Four of these join a robot's carriage to its rail, each wrapping a round guide through a slotted plastic liner. A robot has three carriages, so 3,600 are needed a year.

Origin on the guide's axis, x along it, y outward, z toward the carriage.
- Liner: 12 outside and 29 long, with a 13 mm ring, 1.2 wide, at each end. It must snap in and stay.
- Guide's neck: 4 wide, leaving at 45° inward and away from the carriage.
- Rail surfaces: z = -4.5 inward of y = -7.3; z = -10 below the guide.
- Carriage plate: underside at z = 9.5, M6 screws at x ±8, y 10. For the two housings on one guide, a 3 mm dowel at x 0, y 10 stands out 4; the other two have none and are tightened where their guide puts them.
- A belt clamp passes at y = -11.
- A proximity switch at y 12 has its face at z = -9 and must sense this part from 1 mm.
- Load: about 170 N in any direction. Dry, 10 to 35 °C.

At 3,600 a year this awkward C-shaped section suits zinc die casting. Zinc also gives the proximity switch metal to sense.

The block is 29 mm long, as the liner is, with a 12 mm bore. A groove at each end, about 13.4 mm across and 1.3 mm deep, takes the liner's rings. A 6 mm gap at 45° clears the 4 mm neck by 1 mm a side at its narrowest. Gap and grooves are drafted for the two slides that form them.

Below the axis the block ends at 8 mm, which leaves 2 mm to the rail and 1 mm to the switch. Its inner lip stops at 2.8 mm, 1.7 mm off the rail's higher face.

Two M6 threads run right through. Between them a pocket keeps the casting from being thick, and leaves a 3 mm roof under the plate. The dowel hole is reamed through that roof, and the dowel's end stands free in the pocket.

CAD program (CadQuery, mm):

```python
"""Bearing housing."""

import math
import cadquery as cq

SMALL_DOWEL = (3, 10)
DOWEL_LEAD = 0.3
GUIDE_Y = 20
GUIDE_Z = 29.5
CARRIAGE_W = 73
CARRIAGE_Z = 39
SLIDER_L, SLIDER_HOLES, SLIDER_HOLE_Y, SLIDER_WALL, SLIDER_GAP = 29, 16, 30, 8, 6
LINER_D = 12
RING_D = 13
RING_L = 1.2
SIDES = (-1, 1)


def lean(length, angle):
    return length * math.tan(math.radians(angle))


SLIDER_OUT, SLIDER_TOP = CARRIAGE_W / 2 - GUIDE_Y, CARRIAGE_Z - GUIDE_Z
SLIDER_H = SLIDER_TOP + SLIDER_WALL
SLIDER_ROOF = 3  # over the cored pocket


def slider_block():
    """A bearing housing about its bore, before bore, gap and holes."""
    high, lip = SLIDER_H, -2.8
    block = (
        cq.Workplane("YZ")
        .polyline([(-SLIDER_WALL, SLIDER_TOP), (-SLIDER_WALL + lean(SLIDER_TOP - lip, 1), lip), (lip - 0.2, lip), (lip, -SLIDER_WALL),
                   (SLIDER_OUT - lean(high, 1), -SLIDER_WALL), (SLIDER_OUT, SLIDER_TOP)])
        .close()
        .extrude(SLIDER_L / 2, both=True)
    )
    # cored between the screws
    deep = high - SLIDER_ROOF
    less = lean(deep, 2)
    mouth = cq.Sketch().rect(6, 6.4).vertices().fillet(1.5)
    roof = cq.Sketch().rect(6 - 2 * less, 6.4 - 2 * less).vertices().fillet(1.5 - less)
    pocket = (
        cq.Workplane("XY", origin=(0, SLIDER_HOLE_Y - GUIDE_Y + 1, -SLIDER_WALL))
        .placeSketch(mouth, roof.moved(cq.Location((0, 0, deep))))
        .loft()
    )
    return block.cut(pocket)


def slider_gap():
    """The opening for the rail's neck, and the grooves for the liner's rings."""
    gap = cq.Workplane("YZ")
    for way in SIDES:
        neck = (
            cq.Workplane(cq.Plane(origin=(0, 0, 0), xDir=(0, -1, -1), normal=(1, 0, 0)))
            .center((SLIDER_WALL + 2) / 2, 0)
            .rect(SLIDER_WALL + 2, SLIDER_GAP)
            .workplane(offset=way * SLIDER_L / 2)
            .rect(SLIDER_WALL + 2, SLIDER_GAP + 2 * lean(SLIDER_L / 2, 1))
            .loft()
        )
        groove = cq.Solid.makeCone(
            RING_D / 2 + 0.25, RING_D / 2 + 0.15, RING_L + 0.1,
            pnt=cq.Vector(way * SLIDER_L / 2, 0, 0), dir=cq.Vector(-way, 0, 0),
        )
        gap = gap.add(neck.val()).add(groove)
    return gap.vals()


housing = slider_block()
for tool in slider_gap():
    housing = housing.cut(cq.Workplane(obj=tool))
housing = housing.cut(cq.Workplane("YZ").circle(LINER_D / 2).extrude(SLIDER_L / 2, both=True))

result = (
    housing.copyWorkplane(cq.Workplane("XY", origin=(0, 0, SLIDER_TOP)))
    .pushPoints([(side * SLIDER_HOLES / 2, SLIDER_HOLE_Y - GUIDE_Y) for side in SIDES])
    .hole(6)
    .pushPoints([(0, SLIDER_HOLE_Y - GUIDE_Y)])
    .cskHole(SMALL_DOWEL[0], SMALL_DOWEL[0] + 2 * DOWEL_LEAD, 90, depth=SLIDER_ROOF)
)
```
